- Carries four oil hoses, each 8 mm thick, along a moving steel rod above a painting arm's forearm.
- The rod is round, 16 mm, painted, with a 2 mm wall. A plug with a 16 mm collar is welded into each end. The saddle goes on over that weld, before the rod ends are fitted.
- A 5 mm wide cable tie holds the hoses.
- Under the tie the hoses must lie clear of the rod's paint and must not bend over a sharp edge.
- The saddle must stay where it is set on the rod while the hoses tug at it, yet be movable by hand tool to suit the hoses.
- Paint mist, constant gentle motion. Ten a year.

A plain sleeve does the job: 28 mm outside, so the hoses lie 6 mm clear of the rod, and 56 long, so they rest on a length of metal instead of hanging from the tie. Both outer ends have 2 mm chamfers, to spare the hoses an edge.

The bore is 16.5, which lets the sleeve slide over the painted rod. That is only 0.25 mm all round, less the paint, so the weld at the rod's end must be ground flush before painting, or the sleeve won't pass it. An M5 set screw then fixes it at any place. Its thread goes through the 5.75 mm wall and sits 15 mm off the middle, where the tie doesn't cover it.

It is turned from aluminium bar and tapped once. The load is small, and the metal is light on a rod that moves with the arm.

CAD program (OpenSCAD, mm):

```openscad
// Hose saddle.

$fn = 96;

ROD_D = 16;
BORE_D = ROD_D + 0.5;
OUTER_D = 28;
LENGTH = 56;
CHAMFER = 2;

THREAD_D = 5;
THREAD_DEPTH = 7;
THREAD_Z = 15;

eps = 0.01;

// The turned piece's section as (radius, z), chamfered at the outer corners.
module half_section() {
    polygon([
        [BORE_D / 2, -LENGTH / 2],
        [OUTER_D / 2 - CHAMFER, -LENGTH / 2],
        [OUTER_D / 2, -LENGTH / 2 + CHAMFER],
        [OUTER_D / 2, LENGTH / 2 - CHAMFER],
        [OUTER_D / 2 - CHAMFER, LENGTH / 2],
        [BORE_D / 2, LENGTH / 2]
    ]);
}

module tapped(d, depth) {
    translate([0, 0, -eps])
        cylinder(d = d, h = depth + eps);
}

difference() {
    rotate_extrude()
        half_section();

    translate([-OUTER_D / 2, 0, THREAD_Z])
        rotate([0, 90, 0])
            tapped(THREAD_D, THREAD_DEPTH);
}
```
